We need a disc that clamps a centrifuge's aluminium rotor dish to its hub. The dish's floor is flat, 4 mm thick, and lies on a hub flange 56 mm across. Measured from the rotor's axis, the hub's spigot is 20.03 mm across and stands 2 mm above the floor; the flange has four M4 threads on a 38 mm circle. The screws have 8 mm heads with toothed lock washers under them. The rotor nut's washer, 16 mm across, sits on the spigot. A film with the place numbers surrounds the disc and has a 57 mm opening. At 4,000 rpm a tube without its partner pulls the dish sideways with 0.020 kg × 419² × 0.076 m = 267 N. Spilt samples and ethanol reach the disc. Yearly need: 4,000.

Screwed straight onto the dish, four toothed washers would bite into its aluminium and press the thin floor at four spots only. A steel disc takes the teeth and spreads the force. I use stainless 304, which needs no coating that the teeth could break.

The disc is 56 mm across, the same as the flange, so the floor is squeezed between equal faces, and it stays inside the film's 57 mm opening. At 2 mm thick it ends level with the spigot.

Its centre hole is 20.3 mm, 0.27 mm wider than the spigot. The dish's own bore therefore does the centring and takes the 267 N, and the disc can't fight it. Four 4.5 mm holes pass the M4 screws.

It is a flat shape with round holes, so it is laser cut without a press tool, then tumbled to take off the burrs.

The part in CadQuery (millimetres):

```python
"""Clamp disc."""

import cadquery as cq

DISC_D = 56
DISC_T = 2
SPIGOT_D = 20
HUB_PCD = 38

result = (
    cq.Workplane("XY")
    .circle(DISC_D / 2)
    .circle((SPIGOT_D + 0.3) / 2)
    .extrude(DISC_T)
    .faces(">Z")
    .workplane(origin=(0, 0, DISC_T))
    .polarArray(HUB_PCD / 2, 0, 360, 4)
    .hole(2 * 2.25)
)
```
